- Twelve tiles of 30° make a ring-shaped shelf for a heating ribbon in a furnace wall. This one must also let up to two upright live bars pass.
- Radii are from the furnace axis, offsets anticlockwise from the tile's middle line.
- Wall bricks, R520 to R635, grip it above and below through mortar. Joints to the next tiles are 2 mm.
- The ribbon stands on edge, 12 high, between R448 and R517, and ends at offset 8. It must stay 25 or more from the retort at R418.
- Bars, 4 thick: 467 out along the middle line, offset 40 to 52; 499 out, offset 76 to 88. They are fitted from inside the ring, after the shelf is laid.
- The ribbon reaches 900 °C.
- 360 a year, one in each of six shelves. The shelves' plain tiles number 3,960 a year.

Fireclay, pressed and fired, stands 900 °C and insulates. It is also dense enough for a thin lip, where light firebrick would crumble. 360 pieces alone would hardly pay for a mould, but the plain tiles' mould can serve with an insert for the notch.

The tile is 25 thick and runs from R438 to R635. Of its 197 mm, 115 lie in the wall and 82 stand out as the shelf. A lip 9 wide and 8 high runs along the inner edge. A ribbon that creeps inward stops there at R447, still 29 mm from the retort.

The notch is 75 wide, at offsets 22 to 97, so it starts beyond the ribbon's end. It leaves 18 mm beside the first bar and 9 beside the second. It reaches out to 515, about the wall's face, 14 mm behind the second bar. It is open toward the retort, so the bars slide in sideways. The finger left beside it is about 15 mm wide at its tip.

The model, in build123d:

```python
"""Notched tile."""

import math
from build123d import *

BRICK_OUT = 635
BRICKS, BRICK_JOINT = 12, 2  # of mortar, in the upright joints and in the beds
BRICK_A = 360 / BRICKS
SHELF_IN, SHELF_T, LIP_W, LIP_H = 438, 25, 9, 8
TILE_NOTCH_R, TILE_NOTCH_SIDE, TILE_NOTCH_W = 515, 22, 75
CORNER = (Align.MIN, Align.MIN)
CUT = Mode.SUBTRACT


def sin(degrees):
    return math.sin(math.radians(degrees))


def cos(degrees):
    return math.cos(math.radians(degrees))


def polar(r, azimuth, *z):
    return (r * cos(azimuth), r * sin(azimuth), *z)


def sector(inner, outer, angle, joint=0):
    """A part of a ring about +x, less half a joint at each side."""
    apex = joint / 2 / sin(angle / 2)
    far = polar(2 * outer, angle / 2)
    with BuildSketch() as outline:
        Circle(outer)
        Circle(inner, mode=CUT)
        Polygon((apex, 0), (apex + far[0], -far[1]), (apex + far[0], far[1]), align=None, mode=Mode.INTERSECT)
    return outline.sketch


def make_shelf_tile():
    with BuildPart() as tile:
        extrude(sector(SHELF_IN, BRICK_OUT, BRICK_A, BRICK_JOINT), -SHELF_T)
        extrude(sector(SHELF_IN, SHELF_IN + LIP_W, BRICK_A, BRICK_JOINT), LIP_H)  # keeps the ribbon off the retort
    return tile.part


with BuildPart() as tile:
    add(make_shelf_tile())
    with BuildSketch():
        with Locations((0, TILE_NOTCH_SIDE)):
            Rectangle(TILE_NOTCH_R, TILE_NOTCH_W, align=CORNER)  # the jumpers pass here
    extrude(amount=SHELF_T, both=True, mode=CUT)

result = tile.part
```
